- This cover closes a steering servo's gear room, carries its shaft and mounts it in the car. Datum: centre of its lower face, z up.
- Chassis: 41 x 20.5 mm opening; grommet holes of 4.4 mm at (±24.5, ±5), mounting face at z = 6.
- Output axis x = -10: bearing 13 x 3.5 mm from z = 11.95, loaded with 437 N; above it a 6 x 0.8 mm ring on a 5.99 mm shaft. The horn's spline starts at z = 17.5 and takes a 208 N side pull at z = 19.9.
- Output wheel: 16.55 mm across, z = 4.25 to 8.75. Its tab, 22.5 degrees wide, at radius 6.6 to 8.3 and up to z = 11.55, must stop 95 degrees either side of -x, at 280 N.
- Brass bushes, 5 x 2.8 mm, at x = 0.75 and 9.75, from z = 11.75 and 11.8; 225 N. The gears under them are up to 15.03 mm across.
- Deck keys, 36.75 x 17.25 mm over the outside, wedge in up to z = 2.3.
- Four 2 mm thread-forming screws at (±17.5, ±7.75), reaching z = 7.5.
- Label 8 x 14.8 mm on top.
- Grit; 20,000 a year.

So many seats in one piece, at 20,000 a year, call for a moulding. PA6-GF30 has the stiffness for the bearing and takes thread-forming screws. The mould parts under the ears, and the walls draft away from there both ways.

The ears are 2.6 mm thick. The horn's pull puts 208 x 13.9 / 10 / 2 = 145 N on each hole, which gives about 67 MPa at the root.

The gear room is 17.2 mm wide and leaves walls of about 1 mm. The end wall is hollowed to a round, so the output wheel clears it. The bearing's boss has only 1 mm round the 13 mm ring, so 5.2 mm webs tie it to the walls. Its seat is 0.05 mm tight and ends in a shoulder that touches only the outer ring. Thinner ribs tie the bush bosses together.

Two stop blocks, 3.2 mm thick, grow from the side walls and meet the tab face to face. The screws form their thread in 1.7 mm pilots. The label lies in a recess 0.3 mm deep.

The model, in build123d:

```python
"""Top cover. Its lower face, the brief's datum, lies at z = 22.3 here; x and y are the same."""

from collections import namedtuple
from math import radians, tan
from build123d import *

OUTPUT_X = -10
CENTRE_X = 0.75
MOTOR_X = 9.75  # the end pin stands over the motor
TRAVEL = 95  # degrees to each side
DECK_Z = 21.5
COVER_Z = 22.3
EAR_Z = 28.3
ROOF_Z = 38.5
SADDLE_Z = 39.2
PAD_Z = 39.8
COVER_L, COVER_W, COVER_R = 39, 19.3, 1
SCREW_X, SCREW_Y = 17.5, 7.75
SCREW_CLEAR = 2.2
DRAFT, INNER_DRAFT = 1, 0.5
EDGE = 0.2  # broken edges
LEAD_IN = 0.3
PLAY = 0.05
END_FLOAT = 0.2  # along each pin, between the deck and the top cover
NYLON_PRESS = 0.05  # interference of bearings, bushes and keys in the mouldings, across
THROUGH = 5  # length of a cut that only has to pass a wall
EAR_SPAN, EAR_T, EAR_CORNER, EAR_BLEND = 54, 2.6, 1.8, 0.5
EAR_HOLE, EAR_SLOT = 4.4, 2.6  # for standard servo grommets
EAR_PITCH_X, EAR_PITCH_Y = 49, 10
NOSE_X, NOSE_ANGLE, ROOF_EDGE_R = 16.6, 30, 0.3
SADDLE_X, SADDLE_L, SADDLE_ANGLE, SADDLE_BACK_ANGLE = -4, 12, 25, 45
DOME_Z, DOME_R, DOME_SPAN = 38.8, 100, 14.5
SCOOP_R, SCOOP_Y, SCOOP_Z = 8.5, 14.9, 43.9
PAD_X, PAD_L, PAD_W, PAD_H = -4.6, 20.4, 9.8, 1.6
PAD_FOOT_L, PAD_FOOT_W = 22.6, 11.4
DIMPLE_D, DIMPLE_PIP, DIMPLE_DEPTH = 1.6, 0.6, 0.2
INDEX_X, INDEX_D = -18.5, 0.8
RECESS_X, RECESS_W, RECESS_DEPTH = 8.1, 15.4, 0.3
NICK_X, NICK_W, NICK_DEPTH, NICK_TOP_Z = -15.6, 0.7, 0.3, 22.9  # across the seam of deck and top cover
ROOM_L, ROOM_W, ROOM_R = 36.7, 17.2, 0.6
CEILING_Z, CEILING_NOSE = 37.1, 2.2
VAULT_L, VAULT_W, VAULT_Z, VAULT_SLOPE = 9.4, 13.6, 37.9, 25  # coring under the saddle
SCREW_BOSS_D, SCREW_PILOT, PILOT_TOP_Z = 3.9, 1.7, 36
BEARING_BOSS_D, BEARING_WEB, BUSH_BOSS_D = 15, 5.2, 7.4
RIB, RIB_Z = 1.1, 34.5
STOP_FROM_R, STOP_T, STOP_Z = 6.7, 3.2, 31.4
SEAL_BORE, SEAL_ROOM, LIP_BORE = 7.3, 1.1, 6.3
HOOD_TOP_Z = 28.1
HEAD_SEAT_Z = 1.8
Gear = namedtuple("Gear", "module teeth shift")
OUTPUT_WHEEL = Gear(0.5, 32, -0.45)
PINION_1_L = 3.45
GEAR_2_L = 9.5
GEAR_3_L = 7.35
GEAR_1_Z = 23.1
GEAR_2_Z = 24.45
BELL_DEPTH = HOOD_TOP_Z + PLAY - GEAR_2_Z
BUSH_D = 5
BUSH_L = 2.8
BUSH_PROUD = 0.1
DECK_BUSH_L = GEAR_1_Z - PLAY - DECK_Z
CENTRE_BUSH_Z = DECK_Z + DECK_BUSH_L + PINION_1_L + GEAR_3_L + END_FLOAT
END_BUSH_Z = HOOD_TOP_Z + GEAR_2_L - BELL_DEPTH + END_FLOAT
Bearing = namedtuple("Bearing", "bore outside width ring")
UPPER_BEARING, UPPER_BEARING_Z = Bearing(6, 13, 3.5, 1), 34.25  # 618/6, the open and narrow 686, static rating 442 N
RING_RELIEF, RING_RELIEF_DEPTH = 0.3, 0.2  # round and behind each inner ring
TAB_ANGLE = 2 * 360 / OUTPUT_WHEEL.teeth
Screw = namedtuple("Screw", "d length thread shank pitch head_d head_h")
CASE_SCREW = Screw(2, 28, 8, 1.7, 0.9, 3.7, HEAD_SEAT_Z)
FOOT = (Align.CENTER, Align.CENTER, Align.MIN)
CORNERS = [(sx * SCREW_X, sy * SCREW_Y) for sx in (-1, 1) for sy in (-1, 1)]


def level(z):
    return Plane.XY.offset(z)


def seat(d, depth):
    """The room of a seat that rises from z = 0, with a 30 degree lead-in."""
    with BuildPart() as room:
        Cylinder(d / 2, depth, align=FOOT)
        Cone(d / 2 + LEAD_IN * tan(radians(30)), d / 2, LEAD_IN, align=FOOT)
    return room.part


def bearing_seat(bearing):
    """The room that a bearing is pressed into, up to a shoulder that touches only its outer ring."""
    with BuildPart() as room:
        add(seat(bearing.outside - NYLON_PRESS, bearing.width))
        Cylinder(bearing.bore / 2 + bearing.ring + RING_RELIEF, bearing.width + RING_RELIEF_DEPTH, align=FOOT)
    return room.part


def nick():
    """The small notch in the lower edge of the -y wall, near the -x end."""
    with BuildPart() as room:
        with Locations((NICK_X, -COVER_W / 2, DECK_Z)):
            Box(NICK_W, 2 * NICK_DEPTH, NICK_TOP_Z - DECK_Z, align=FOOT)
    return room.part


def top_cover_skin():
    """The top cover as one solid, before it is hollowed."""
    saddle_from, saddle_to, end = SADDLE_X - SADDLE_L / 2, SADDLE_X + SADDLE_L / 2, COVER_L / 2
    front_foot = saddle_to + (SADDLE_Z - ROOF_Z) / tan(radians(SADDLE_ANGLE))
    back_foot = saddle_from - (SADDLE_Z - CEILING_Z) / tan(radians(SADDLE_BACK_ANGLE))
    with BuildPart() as skin:
        # roof: saddle, label face and nose in side view, and a shallow dome round the output
        with BuildSketch(Plane.XZ):
            Polygon((back_foot, EAR_Z), (end, EAR_Z), (end, ROOF_Z - (end - NOSE_X) * tan(radians(NOSE_ANGLE))), (NOSE_X, ROOF_Z),
                    (front_foot, ROOF_Z), (saddle_to, SADDLE_Z), (saddle_from, SADDLE_Z), (back_foot, CEILING_Z), align=None)
        extrude(amount=COVER_W, both=True)
        with BuildSketch(Plane.XZ):
            with Locations((OUTPUT_X, DOME_Z - DOME_R)):
                Circle(DOME_R)
            with Locations((OUTPUT_X, EAR_Z)):
                Rectangle(DOME_SPAN, PAD_Z - EAR_Z, align=Align.MIN, mode=Mode.INTERSECT)
        revolve(axis=Axis((OUTPUT_X, 0, 0), (0, 0, 1)))
        # walls, drafted both ways from the parting line under the ears
        with BuildSketch(level(EAR_Z)):
            RectangleRounded(COVER_L, COVER_W, COVER_R)
        extrude(amount=PAD_Z - EAR_Z, taper=DRAFT, mode=Mode.INTERSECT)
        with BuildSketch(level(EAR_Z)):
            RectangleRounded(COVER_L, COVER_W, COVER_R)
        extrude(amount=COVER_Z - EAR_Z, taper=INNER_DRAFT)
        # scoops in the saddle's sides
        with Locations((SADDLE_X, -SCOOP_Y, SCOOP_Z), (SADDLE_X, SCOOP_Y, SCOOP_Z)):
            Sphere(SCOOP_R, rotation=(0, 90, 0), mode=Mode.SUBTRACT)
        # the roof's edge is eased all round
        walls = skin.faces().filter_by(lambda face: face.bounding_box().size.Z > 2 * EAR_T and face.center().Z > EAR_Z)
        fillet(walls.edges().filter_by(lambda edge: edge.bounding_box().min.Z > EAR_Z + EAR_T), ROOF_EDGE_R)
        # oval pad, gate dimple and index pip
        with BuildSketch(level(PAD_Z - PAD_H)), Locations((PAD_X, 0)):
            Ellipse(PAD_FOOT_L / 2, PAD_FOOT_W / 2)
        with BuildSketch(level(PAD_Z)), Locations((PAD_X, 0)):
            Ellipse(PAD_L / 2, PAD_W / 2)
        loft(ruled=True)
        fillet(skin.faces().filter_by(Plane.XY).sort_by(Axis.Z)[-1].edges(), EDGE)
        with BuildSketch(level(PAD_Z)):
            Circle(DIMPLE_D / 2)
            Circle(DIMPLE_PIP / 2, mode=Mode.SUBTRACT)
        extrude(amount=-DIMPLE_DEPTH, mode=Mode.SUBTRACT)
        with Locations((INDEX_X, 0, DOME_Z - (INDEX_X - OUTPUT_X) ** 2 / (2 * DOME_R))):
            Sphere(INDEX_D / 2)
        # label recess, open toward the nose
        with BuildSketch(level(ROOF_Z)), Locations((RECESS_X, 0)):
            Rectangle(end, RECESS_W, align=(Align.MIN, Align.CENTER))
        extrude(amount=-RECESS_DEPTH, mode=Mode.SUBTRACT)
        # ears, with a blend at each root
        with BuildSketch(level(EAR_Z)) as ears:
            Rectangle(EAR_SPAN, COVER_W)
            chamfer(ears.vertices(), EAR_CORNER)
        extrude(amount=EAR_T, taper=DRAFT)
        with BuildSketch(Plane.XZ), Locations((0, EAR_Z + EAR_T)):
            root = end - EAR_T * tan(radians(DRAFT))
            Rectangle(2 * (root + EAR_BLEND), EAR_BLEND, align=(Align.CENTER, Align.MIN))
            with Locations((-root - EAR_BLEND, EAR_BLEND), (root + EAR_BLEND, EAR_BLEND)):
                Circle(EAR_BLEND + PLAY / 2, mode=Mode.SUBTRACT)
        extrude(amount=COVER_W / 2 - COVER_R, both=True)
        with BuildSketch(level(EAR_Z)):
            with GridLocations(EAR_PITCH_X, EAR_PITCH_Y, 2, 2):
                Circle(EAR_HOLE / 2)
            with GridLocations(EAR_SPAN, EAR_PITCH_Y, 2, 2):
                Rectangle(EAR_HOLE, EAR_SLOT)
        extrude(amount=EAR_T + EAR_BLEND, mode=Mode.SUBTRACT)
    return skin.part


def top_cover_room():
    """The gear room, less its bosses and ribs"""
    with BuildPart() as room:
        with BuildSketch(level(COVER_Z)):
            RectangleRounded(ROOM_L, ROOM_W, ROOM_R)
        extrude(amount=CEILING_Z - COVER_Z, taper=INNER_DRAFT)
        with BuildSketch(level(COVER_Z)):
            RectangleRounded(ROOM_L + LEAD_IN, ROOM_W + LEAD_IN, ROOM_R + LEAD_IN / 2)
        extrude(amount=2 * LEAD_IN, taper=30)
        with BuildSketch(level(CEILING_Z)), Locations((SADDLE_X, 0)):
            RectangleRounded(VAULT_L, VAULT_W, ROOM_R)
        extrude(amount=VAULT_Z - CEILING_Z, taper=VAULT_SLOPE)
        with BuildSketch(Plane.XZ), Locations((ROOM_L / 2, CEILING_Z)):
            Polygon((0, 0), (-CEILING_NOSE, 0), (0, -CEILING_NOSE * tan(radians(NOSE_ANGLE))), align=None)
        extrude(amount=ROOM_W / 2, both=True, mode=Mode.SUBTRACT)
        # the end wall is hollowed to clear the output wheel and its tab
        with BuildSketch(level(COVER_Z)), Locations((OUTPUT_X, 0)):
            Circle(ROOM_W / 2)
            Rectangle(ROOM_W, ROOM_W / 2, align=(Align.MAX, Align.CENTER), mode=Mode.INTERSECT)
        extrude(amount=UPPER_BEARING_Z - COVER_Z, taper=INNER_DRAFT)
        # bosses for the case screws, the upper bearing and the pin bushes
        with BuildSketch(level(COVER_Z)), Locations(*CORNERS):
            Circle(SCREW_BOSS_D / 2)
        extrude(amount=VAULT_Z - COVER_Z, taper=-INNER_DRAFT, mode=Mode.SUBTRACT)
        for x, z, d in ((OUTPUT_X, UPPER_BEARING_Z, BEARING_BOSS_D), (CENTRE_X, CENTRE_BUSH_Z + BUSH_PROUD, BUSH_BOSS_D), (MOTOR_X, END_BUSH_Z + BUSH_PROUD, BUSH_BOSS_D)):
            with BuildSketch(level(z)), Locations((x, 0)):
                Circle(d / 2)
            extrude(amount=ROOF_Z - z, taper=-DRAFT, mode=Mode.SUBTRACT)
        # webs and ribs tie the bosses to each other and to the walls
        with BuildSketch(level(UPPER_BEARING_Z)), Locations((OUTPUT_X, 0)):
            Rectangle(BEARING_WEB, COVER_W)
            Rectangle(COVER_W, BEARING_WEB, align=(Align.MAX, Align.CENTER))
        extrude(amount=ROOF_Z - UPPER_BEARING_Z, taper=-DRAFT, mode=Mode.SUBTRACT)
        with BuildSketch(level(RIB_Z)):
            Rectangle(COVER_L, RIB)
            with Locations((CENTRE_X, 0), (MOTOR_X, 0)):
                Rectangle(RIB, COVER_W)
        extrude(amount=ROOF_Z - RIB_Z, taper=-DRAFT, mode=Mode.SUBTRACT)
        # two stop blocks on the side walls meet the output's tab face to face
        with BuildSketch(level(STOP_Z)), Locations((OUTPUT_X, 0)):
            for side in (-1, 1):
                with Locations(Rot(0, 0, 180 + side * (TRAVEL + TAB_ANGLE / 2))), Locations((STOP_FROM_R, side * STOP_T / 2)):
                    Rectangle(THROUGH, STOP_T, align=(Align.MIN, Align.CENTER))
        extrude(amount=ROOF_Z - STOP_Z, taper=-INNER_DRAFT, mode=Mode.SUBTRACT)
    return room.part


with BuildPart() as cover:
    add(top_cover_skin())
    add(top_cover_room(), mode=Mode.SUBTRACT)
    add(nick(), mode=Mode.SUBTRACT)
    with Locations((OUTPUT_X, 0, PAD_Z)):
        Hole(LIP_BORE / 2, PAD_Z - UPPER_BEARING_Z)
    # seats of the upper bearing, the shaft seal and the pin bushes
    with Locations((OUTPUT_X, 0, UPPER_BEARING_Z)):
        add(bearing_seat(UPPER_BEARING), mode=Mode.SUBTRACT)
        with Locations((0, 0, UPPER_BEARING.width + RING_RELIEF_DEPTH)):
            add(seat(SEAL_BORE, SEAL_ROOM), mode=Mode.SUBTRACT)
    with Locations((CENTRE_X, 0, CENTRE_BUSH_Z + BUSH_PROUD), (MOTOR_X, 0, END_BUSH_Z + BUSH_PROUD)):
        add(seat(BUSH_D - NYLON_PRESS, BUSH_L - BUSH_PROUD), mode=Mode.SUBTRACT)
    # pilots for the case screws
    with BuildSketch(level(COVER_Z)), Locations(*CORNERS):
        Circle(SCREW_PILOT / 2)
    extrude(amount=PILOT_TOP_Z - COVER_Z, taper=INNER_DRAFT, mode=Mode.SUBTRACT)
    with Locations(level(COVER_Z)), Locations(*CORNERS):
        Cone(SCREW_CLEAR / 2, SCREW_PILOT / 2 - PLAY, CASE_SCREW.pitch, align=FOOT, mode=Mode.SUBTRACT)

result = cover.part
```
